A robotic mower senses rain when water bridges two metal studs on its top. I need the piece that lifts those studs clear of the surface, so that a puddle on the cover doesn't read as rain for hours.

Take the middle of its seat on the cover as the datum. The studs are M3 × 16 pan head sealing screws, heads 5.6 mm across, at x = ±5.5 mm. Each has an O-ring under its head, which keeps water out of the stud's hole. They pass through your part and a 3 mm cover wall. Inside the cover each needs about 5 mm of thread for a nut and a lead. An O-ring of 3 mm bore and 1.5 mm cord lies round each stud on the cover and must be squeezed by your part.

The pocket is 30 mm along x and 20 mm across, its middle 1 mm toward −y. Sun, rain and hose jets. 30,000 a year.

The screw length sets the height: 16 mm less 3 mm of wall and about 5 mm of thread leaves 8 mm, and I use 7. It has to insulate the studs and stand in the sun, so it is ASA, injection moulded.

The base is 28 × 17 mm with round ends, which fits the pocket. The sides lean in by 8° and the top edge has a 1.8 mm chamfer, so water runs off. The heads stand 5.4 mm apart on the flat top.

Underneath it is hollow, with 2.1 mm side walls and a 2.2 mm top. Two round posts carry the screws' clamping force straight down to the cover. Each post has a 3.2 mm hole and, at its foot, a seat 6.6 mm across and 1.15 mm deep. That squeezes the 1.5 mm cord by 0.35 mm, or 23%.

CAD program (build123d, mm):

```python
"""Rain dome."""

import math
from build123d import *

CUT = Mode.SUBTRACT
SIDES = (-1, 1)
RAIN_PITCH = 11
DOME_H = 7
SEAT_D = 6.6
SEAT_H = 1.15


def rect(x, y, length, width, r=0.0):
    return [(x + a * length / 2, y + b * width / 2, r) for a, b in ((-1, -1), (1, -1), (1, 1), (-1, 1))]


def slope(angle):
    return math.tan(math.radians(angle))


def outline(corners, z=0.0, grow=0.0, plane=Plane.XY):
    """A closed wire of lines and arcs through corners (u, v, radius), offset outward by grow."""
    points, count = [Vector(c[0], c[1], z) for c in corners], len(corners)
    hand = math.copysign(1, sum(points[i - 1].cross(points[i]).Z for i in range(count)))
    ways = [(points[(i + 1) % count] - points[i]).normalized() for i in range(count)]
    turns = [math.atan2(ways[i - 1].cross(ways[i]).Z, ways[i - 1].dot(ways[i])) for i in range(count)]
    outs = [(ways[i - 1] + ways[i]).normalized().cross(Vector(0, 0, hand)) for i in range(count)]
    points = [p + out * (grow / math.cos(t / 2)) for p, out, t in zip(points, outs, turns)]
    legs = [c[2] and max(c[2] + grow * hand * math.copysign(1, t), 0.5) * abs(math.tan(t / 2)) for c, t in zip(corners, turns)]
    fits = [0.97 * (points[(i + 1) % count] - points[i]).length / max(legs[i] + legs[(i + 1) % count], 1e-9) for i in range(count)]
    legs = [leg * min(1, fits[i - 1], fits[i]) for i, leg in enumerate(legs)]
    edges = []
    for i, p in enumerate(points):
        k = (i + 1) % count
        if legs[i]:
            edges.append(Edge.make_tangent_arc(p - ways[i - 1] * legs[i], ways[i - 1], p + ways[i] * legs[i]))
        edges.append(Edge.make_line(p + ways[i] * legs[i], points[k] - ways[i] * legs[k]))
    return Wire(edges).transform_shape(plane.reverse_transform)


def stack(*levels, plane=Plane.XY):
    """A solid ruled through levels (corners, z, grow)."""
    return Solid.make_loft([outline(*level, plane=plane) for level in levels], ruled=True)


def prism(corners, z0, z1, draft=0.0, grow=0.0, plane=Plane.XY):
    """An extrusion from z0 to z1 that narrows toward z1 by its draft."""
    if not draft:
        return Solid.extrude(Face(outline(corners, z0, grow, plane)), plane.z_dir * (z1 - z0))
    return stack((corners, z0, grow), (corners, z1, grow - abs(z1 - z0) * slope(draft)), plane=plane)


def post(x, y, z0, z1, d, draft=0.7, plane=Plane.XY):
    """A round post or core pin, d across at its end z1 and thicker toward z0 by its draft."""
    root = Plane(plane.from_local_coords((x, y, z0)), plane.x_dir, plane.z_dir * math.copysign(1, z1 - z0))
    high = abs(z1 - z0)
    return Solid.make_cone(d / 2 + high * slope(draft), d / 2, high, root) if draft else Solid.make_cylinder(d / 2, high, root)


def hole(x, y, z0, z1, d, plane=Plane.XY):
    return post(x, y, z0, z1, d, 0, plane)


with BuildPart() as dome:
    add(prism(rect(0, 0, 28, 17, 8), 0, DOME_H, 8))
    chamfer(dome.edges().group_by(Axis.Z)[-1], 1.8)
    add(prism(rect(0, 0, 24, 13, 6), -1, 4.8, 8), mode=CUT)
    add([post(s * RAIN_PITCH / 2, 0, 5.5, 0, SEAT_D + 2) for s in SIDES])
    # Holes for the studs, with seats for their O-rings
    add([hole(s * RAIN_PITCH / 2, 0, -1, top, d) for s in SIDES for top, d in ((8, 3.2), (SEAT_H, SEAT_D))], mode=CUT)

result = dome.part
```
